Two upright steel legs make a trailing wheel arm. Alone, they would fold sideways like a parallelogram when the wheel scrapes a kerb. A stiffener is wanted between them.

- The legs' inner faces are 96.5 mm apart.
- At one end the legs are joined by a pivot tube 25.4 mm across, at the other by an axle of the same size. Their centres are 205 mm apart.
- Two damper levers on the axle reach 22 mm from its centre toward the pivot, and must stay free.
- Side load at the wheel: 2 kN either way.
- Legs, tube and axle are weldable structural steel.
- Mud must not build up on the part.
- Yearly need: 1,600.

A flat plate in the arm's middle plane stops the legs from sliding past each other. It is S355 like its neighbours, 2.66 mm thick, laser cut, and welded to both legs and to the pivot tube.

It fills the 96.5 mm between the legs, starts at the pivot tube and is 165.3 long. It ends 27 mm from the axle's centre, so the damper levers stay about 5 mm clear.

A closed plate would be a shelf for mud. Two round holes of 56.5 mm, 76 apart, let it through. They leave 20 mm of plate along each leg and 19.5 between them. Across a hole the side load gives an average shear of 2,000 / (2 x 20 x 2.66) = 19 MPa. Round holes have no corners where cracks could start.

The part in build123d (millimetres):

```python
"""Arm web."""

from build123d import *

MEDIUM = 2.66
PLATE = 4.76
ARM = 205
LEG_Y = 53
WEB_GAP, WEB_CHORD, WEB_PITCH = 27, 20, 76  # a web between the legs takes the side load of 2 kN; it stops short of the axle, and has two holes for mud
PIVOT_TUBE_D = 25.4
half = LEG_Y - PLATE

rear, front = WEB_GAP - ARM, -PIVOT_TUBE_D / 2
with BuildPart() as plate:
    with BuildSketch():
        with Locations(((rear + front) / 2, 0)):
            Rectangle(front - rear, 2 * half)
            with GridLocations(WEB_PITCH, 0, 2, 1):
                Circle(half - WEB_CHORD, mode=Mode.SUBTRACT)
    extrude(amount=MEDIUM / 2, both=True)

result = plate.part
```
